We need the seat for the two rear swivel castors of a 650 kg driverless vehicle. Datum: the vehicle's centreline, at floor level.

The castors are bought. Each has a 108 x 94 mm top plate, the 108 along the vehicle, with four holes for M8 on 84 x 70 mm. Their swivel axes are at 200 mm to each side and their top faces 129 mm above the floor. The wheel touches the floor 38 mm off the swivel axis, in any direction.

Above, two 40 x 40 x 3 mm steel tube posts come down from the frame at 195 mm to each side, as far back as the swivel axes. They can be cut to any length; the rails they hang from are 178 mm up.

Worst load is 1.6 kN on one castor. Castors are replaced from below, where no one can hold a nut. Dry hall. 100 a year.

One plate carries both castors, so their seats lie in one plane and the two posts brace each other. It is laser-cut from S235, which welds directly to the tube posts, then drilled, tapped and powder coated after welding.

The plate is 110 x 502 mm, just enough to back both castor plates fully, with 8 mm corners.

Thickness is 12 mm, for the threads. The eight M8 holes are tapped through, so a castor comes off from below without nuts. An M8 x 16 screw through the castor's 5 mm plate leaves 11 mm in the thread and does not stand out on top.

Strength follows easily. With the wheel swung outward, the load is 43 mm from the post's centre: 1.6 kN x 43 mm = 69 N m. Over 110 x 12²/6 = 2640 mm³ that is 26 MPa.

The model, in OpenSCAD:

```openscad
// Castor bridge. x runs along the vehicle from the swivel axes, y across it from the centreline; z = 0 is the castors' seat, 129 above the floor.

$fn = 96;

eps = 0.01;

BRIDGE_T = 12;
CASTOR_Y = 200;
CASTOR_BOLTS = [42, 35];
CASTOR_SEAT = [55, 51];
corner_r = 8;
thread_d = 8;

module oblong(size, radius) {
    offset(r = radius)
        square([size[0] - 2 * radius, size[1] - 2 * radius], center = true);
}

module castor_screws() {
    for (y = [-CASTOR_Y, CASTOR_Y], u = [-1, 1], v = [-1, 1])
        translate([u * CASTOR_BOLTS[0], y + v * CASTOR_BOLTS[1], -eps])
            cylinder(d = thread_d, h = BRIDGE_T + 2 * eps);
}

module castor_bridge() {
    difference() {
        linear_extrude(BRIDGE_T)
            oblong([2 * CASTOR_SEAT[0], 2 * (CASTOR_Y + CASTOR_SEAT[1])], corner_r);
        castor_screws();
    }
}

castor_bridge();
```
